- A glossy trim panel for the roof of a toy drone. It hides two 13 x 26 mm openings and a moulding scar in the shell.
- Heights are from the ground, y rearward from the rotors' midpoint.
- Shell pocket: 27.9 x 67.3 mm with 4.35 mm corners, centred at y 2, floor at z 46.4, rim at z 47.
- At the front, two 2 mm holes at (±8.9, -25), open down to z 42.9.
- At the rear, two pads at (±8.9, 27.5), top z 47, with pilots 4.1 mm deep for 1.7 x 5 mm screws (head 3.2 mm across).
- The finished drone may stand 55 mm high.
- Load: fingers gripping the body; it gets handled and scratched. 100,000 a year.

This is the surface people see first, so I mould it in ABS against a polished cavity and put the parting line on the lower rim, where the pocket hides it. The outline is 27.6 x 67 mm, 0.15 mm smaller a side than the pocket.

Screws at all four corners would spoil the front. Two 1.8 mm pegs go into the 2 mm holes there and are glued; two screws hold the rear. The screw bosses stand on the shell's pads and leave 1 mm of plastic under the head, so 4 mm of a 5 mm screw bites in a 4.1 mm pilot.

The top is 1 mm thick at z 49.3, with a bevel 1.4 mm wide round its edge. Six ribs, 0.35 mm high with 45 degree sides, run lengthwise and take the scratches before the polished face does. The highest point is z 49.65.

Solid pegs would mark the gloss. They would be 1.8 mm thick under a 1 mm top, where about 0.6 mm is the most that leaves no sink, so each would pull a small dip into the polished face between two ribs. Each peg is therefore a cross of two blades, 0.6 mm thick at the top and 0.5 mm at the tip so that they leave the mould, and still 1.8 mm across to suit its hole.

The model, in FreeCAD:

```python
"""Top panel."""

import FreeCAD as App
import Part
from FreeCAD import Vector
from math import radians, tan

WALL, THICK_WALL = 1, 1.2
DRAFT = 0.6
CLEAR = 1.9
HEAD_ROOM = 3.6
LEAD_IN = 0.3
TOP = 47
PANEL_Y, PANEL_W, PANEL_L, PANEL_R = 2, 27.6, 67, 4.2
PANEL_LOW, PANEL_TOP, PANEL_BEVEL = 46.4, 49.3, 1.5
PANEL_RIBS = [(4, 21.5), (7.3, 21.5), (10.5, 21.5)]  # x and rear end
PANEL_RIB_FRONT, PANEL_RIB_W, PANEL_RIB_H = -28.3, 0.7, 0.35
PANEL_SCREWS, PANEL_SEAT, PANEL_DISH = [(8.9, 27.5), (-8.9, 27.5)], 48, 5.4
PANEL_PEGS, PEG_D, PEG_BLADE = [(x, -25) for x, _ in PANEL_SCREWS], 2, 0.6  # the hole's width, and the blades' thickness where they meet the top


def rectangle(x0, x1, y0, y1, z, r=0):
    """A rectangular wire at the height z, with corners of radius r."""
    if not r:
        return Part.makePolygon([Vector(x0, y0, z), Vector(x1, y0, z), Vector(x1, y1, z), Vector(x0, y1, z), Vector(x0, y0, z)])
    centres = [(x1 - r, y1 - r), (x0 + r, y1 - r), (x0 + r, y0 + r), (x1 - r, y0 + r)]
    arcs = [Part.makeCircle(r, Vector(x, y, z), Vector(0, 0, 1), 90 * i, 90 * i + 90) for i, (x, y) in enumerate(centres)]
    edges = []
    for i, arc in enumerate(arcs):
        edges += [arc, Part.makeLine(arc.Vertexes[-1].Point, arcs[(i + 1) % 4].Vertexes[0].Point)]
    return Part.Wire(edges)


def post(d, tip, root, draft=DRAFT):
    """A round boss or core, d across at the height tip and growing toward the height root."""
    height = abs(root - tip)
    base, direction = Vector(0, 0, tip), Vector(0, 0, root - tip)
    if not draft:
        return Part.makeCylinder(d / 2, height, base, direction)
    return Part.makeCone(d / 2, d / 2 + height * tan(radians(draft)), height, base, direction)


def rib(x0, x1, y0, y1, tip, root, draft=DRAFT, corner=0):
    """A rib or pocket with these sides at the height tip, growing toward the height root."""
    grow = abs(root - tip) * tan(radians(draft))
    return Part.makeLoft([
        rectangle(x0, x1, y0, y1, tip, corner),
        rectangle(x0 - grow, x1 + grow, y0 - grow, y1 + grow, root, corner + grow if corner else 0),
    ], True, True)


def panel_outline(z, grow=0):
    x, y = PANEL_W / 2 + grow, PANEL_L / 2 + grow
    return rectangle(-x, x, PANEL_Y - y, PANEL_Y + y, z, PANEL_R + grow)


def at(shape, places):
    return [shape.translated(Vector(x, y, 0)) for x, y in places]


panel = Part.makeLoft([panel_outline(PANEL_LOW), panel_outline(TOP + 0.5, -0.1), panel_outline(PANEL_TOP, -PANEL_BEVEL)], True, True)
panel = panel.cut(Part.makeLoft([panel_outline(PANEL_LOW, -THICK_WALL), panel_outline(PANEL_TOP - WALL, -PANEL_BEVEL - 0.7)], True, False))

ribs = []
for x, rear in PANEL_RIBS:
    for s in (1, -1):
        ribs.append(rib(s * x - PANEL_RIB_W / 2, s * x + PANEL_RIB_W / 2, PANEL_RIB_FRONT, rear, PANEL_TOP + PANEL_RIB_H, PANEL_TOP, 45, 0.3))
panel = panel.fuse(ribs).removeSplitter()

panel = panel.fuse(at(post(HEAD_ROOM + 1.8, TOP, PANEL_TOP - 0.5), PANEL_SCREWS)).removeSplitter()
panel = panel.cut(at(post(HEAD_ROOM, PANEL_SEAT, PANEL_TOP), PANEL_SCREWS))
panel = panel.cut(at(post(PANEL_DISH - 0.6, PANEL_TOP - 0.3, PANEL_TOP, 45), PANEL_SCREWS))
panel = panel.cut(at(post(CLEAR, TOP, PANEL_SEAT, 0), PANEL_SCREWS))

panel = panel.fuse(at(post(PEG_D - 0.2, PANEL_LOW - 2.4, PANEL_TOP - 0.5, 0), PANEL_PEGS)).removeSplitter()
panel = panel.fuse(at(post(PEG_D - 0.2 - 2 * LEAD_IN, PANEL_LOW - 2.4 - LEAD_IN, PANEL_LOW - 2.4, 45), PANEL_PEGS)).removeSplitter()
pocket = rib(PEG_BLADE / 2, PEG_D / 2, PEG_BLADE / 2, PEG_D / 2, PANEL_TOP - WALL, PANEL_LOW - 3)
for angle in (0, 90, 180, 270):  # leaves a cross of two blades: a solid peg would sink the polished face
    panel = panel.cut(at(pocket.rotated(Vector(0, 0, 0), Vector(0, 0, 1), angle), PANEL_PEGS))

result = panel.removeSplitter()
Part.show(result)
```
